At each end of a sliding arm section, a toothed belt turns round two wheels. Design the bracket that holds them, the same for both ends: 400 a year.

The arm section's end face is the datum, 146 × 100 mm, with x along the long side and z outward. It has M8 threads at x ±63, y ±41.5. Guide rails, 20 wide and 17.5 high, run along both long sides of the section at x ±50; at the lower end they finish level with the end face. The wheels' pins lie along x at y ±35, z 40. Each pin is 11.99 mm in diameter and must not turn. A wheel with its side spacers fills x −22 to 22, and its flanges are 55 mm across.

The belt carries up to 1.5 kN and turns through 90° on each wheel. To tension it, the upper bracket must be forced 3 mm off the end face and then packed. The end face has solid metal to push against at x ±66.5, y ±24. Both pins must be parallel, or the belt climbs its flanges.

Each pin carries √2 × 1.5 = 2.1 kN, shared by two cheeks. I mill bracket and cheeks from one block of 6061-T6, so that both pin holes go through both cheeks in a single set-up and come out parallel. Bolted cheeks would have to be aligned at every repair.

The base is 10 mm thick and leaves the wheel flanges 2.5 mm. The cheeks are 24 thick, from x 22 to 46, so the pins press on the aluminium with only 1,050/(12 × 24) = 3.6 N/mm². They end well clear of the M8 screw heads. But they reach 22 mm past the end face on both sides, and at the lower end they lie over the guide rails' ends. Undersides level with the seat would leave no gap there, and a rail that stands slightly proud would keep the bracket off its seat. So beyond y ±50 the cheeks' undersides are cut back 1 mm.

Holes of 12.01 let the pins slide in by hand. From both ends of one cheek an M6 thread runs in to each pin, for a set screw that stops it turning. Four M6 threads in the base take jack screws that bear on the solid metal. Only the upper bracket uses them.

CAD program (build123d, mm):

```python
"""Yoke."""

import itertools
from build123d import *

CLEARANCE = {3: 3.4, 4: 4.5, 5: 5.5, 6: 6.6, 8: 9, 10: 11, 16: 17.5, 20: 22}
COUNTERBORE = {4: 8, 5: 10, 6: 11, 8: 14, 10: 18}
GUIDES = {  # ISO 12090 profile rails and their blocks; sizes 25 and 30 have the long blocks
    20: dict(w=20, h=17.5, waist=14.4, pitch=60, screw=5, hole=6, head=9.5, sink=8.5, top=30, gap=4.6, wide=44, long=77.5, steel=50.5, along=36, across=32, deep=6),
    25: dict(w=23, h=22, waist=16.6, pitch=60, screw=6, hole=7, head=11, sink=9, top=40, gap=5.5, wide=48, long=104.6, steel=78.6, along=50, across=35, deep=8),
    30: dict(w=28, h=26, waist=20.5, pitch=80, screw=8, hole=9, head=14, sink=12, top=45, gap=6, wide=60, long=120.4, steel=93, along=60, across=40, deep=10)}
BEARINGS = {6202: (15, 21.4, 35, 11), 6001: (12, 17.1, 28, 8)}  # bore, inner ring, outside, width
H7 = 0.01
LEAD_IN = 0.5
ARM_X = -515  # the arm section's middle in the whole machine; the yoke itself is built on the end face
CROSS_Y = (-340, 1737)
HEAD_T = 20
HEAD_Y = CROSS_Y[0] - HEAD_T  # front of the plate that the arm section slides on
STAGE_W = 146
STAGE_D = 100
STAGE_PORT = (63, 41.5)
BELT_STRETCH = 3  # of the toothed belt, for about 550 N
STAGE_Y, STAGE_Z = HEAD_Y - GUIDES[20]["top"] - STAGE_D / 2, (690, 2160 + BELT_STRETCH / 2)
YOKE_BASE, YOKE_H, YOKE_L, YOKE_X = 10, 76, 144, (22, 46)
RAIL_GAP = 1  # from the guide rails' ends to the cheeks, which reach out over them
SHEAVE_Y = 35
SHEAVE_Z = 40
JACK_AT = (66.5, 24)
TURNS = {"+X": (0, 90, 0), "-X": (0, -90, 0), "+Y": (-90, 0, 0), "-Y": (90, 0, 0), "+Z": (0, 0, 0), "-Z": (180, 0, 0)}
CUT = Mode.SUBTRACT


def both(size, about=0):
    return about - size, about + size


def frame(origin, x, z):
    return Plane(origin, x, z).location


def facing(way, xs, ys, zs):
    """A grid of places whose z points that way. Holes go in against it, and a screw's head stands on it."""
    rows = [v if isinstance(v, (tuple, list)) else [v] for v in (xs, ys, zs)]
    return [Location(point, TURNS[way]) for point in itertools.product(*rows)]


def carried(base, places, out=0):
    """The places as the frame base carries them, moved out along their own z."""
    return [base * place * Pos(0, 0, out) for place in places]


def seen_from(base, places, out=0):
    return carried(base.inverse(), places, out)


def block(xs, ys, zs, mode=Mode.ADD):
    with Locations(Pos(*[(a + b) / 2 for a, b in (xs, ys, zs)])):
        Box(*[abs(b - a) for a, b in (xs, ys, zs)], mode=mode)


def drill(places, d, depth):
    with Locations(*places):
        Cylinder(d / 2, depth, align=(Align.CENTER, Align.CENTER, Align.MAX), mode=CUT)


def clear(places, size, depth, sink=0):
    """Clearance holes for screws of that size, counterbored as deep as sink."""
    drill(places, CLEARANCE[size], depth)
    if sink:
        drill(places, COUNTERBORE[size], sink)


def ream(places, d, depth):
    """Fitted holes, with a lead-in."""
    drill(places, d, depth)
    with Locations(*places):
        Cone(d / 2, d / 2 + LEAD_IN, LEAD_IN, align=(Align.CENTER, Align.CENTER, Align.MAX), mode=CUT)


X = Vector(1, 0, 0)
Z = Vector(0, 0, 1)
YOKES = [frame((ARM_X, STAGE_Y, STAGE_Z[0]), X, -Z), frame((ARM_X, STAGE_Y, STAGE_Z[1]), X, Z)]
PIN_LOCKS = [yoke * place for yoke in YOKES for way, s in (("-Y", -1), ("+Y", 1)) for place in facing(way, -sum(YOKE_X) / 2, s * YOKE_L / 2, SHEAVE_Z)]
PORT_HOLES = facing("+Z", both(STAGE_PORT[0]), both(STAGE_PORT[1]), 0)
JACK_HOLES = facing("+Z", both(JACK_AT[0]), both(JACK_AT[1]), 0)

with BuildPart() as yoke:
    with BuildSketch():
        RectangleRounded(STAGE_W, STAGE_D, 2)
    extrude(amount=YOKE_BASE)
    for s in (-1, 1):
        block([x * s for x in YOKE_X], both(YOKE_L / 2), (RAIL_GAP, YOKE_H))
    fillet([edge for edge in yoke.edges().filter_by(Axis.Z) if abs(abs(edge.center().Y) - STAGE_D / 2) < 0.1 and abs(edge.center().X) < YOKE_X[1] + 1], 3.5)
    clear(carried(Pos(), PORT_HOLES, YOKE_BASE), 8, YOKE_BASE)
    drill(carried(Pos(), JACK_HOLES, YOKE_BASE), 6, YOKE_BASE)
    ream(facing("+X", YOKE_X[1], both(SHEAVE_Y), SHEAVE_Z), BEARINGS[6001][0] + H7, 2 * YOKE_X[1])
    drill(seen_from(YOKES[0], PIN_LOCKS[:2]), 6, YOKE_L / 2 - SHEAVE_Y)

result = yoke.part
```
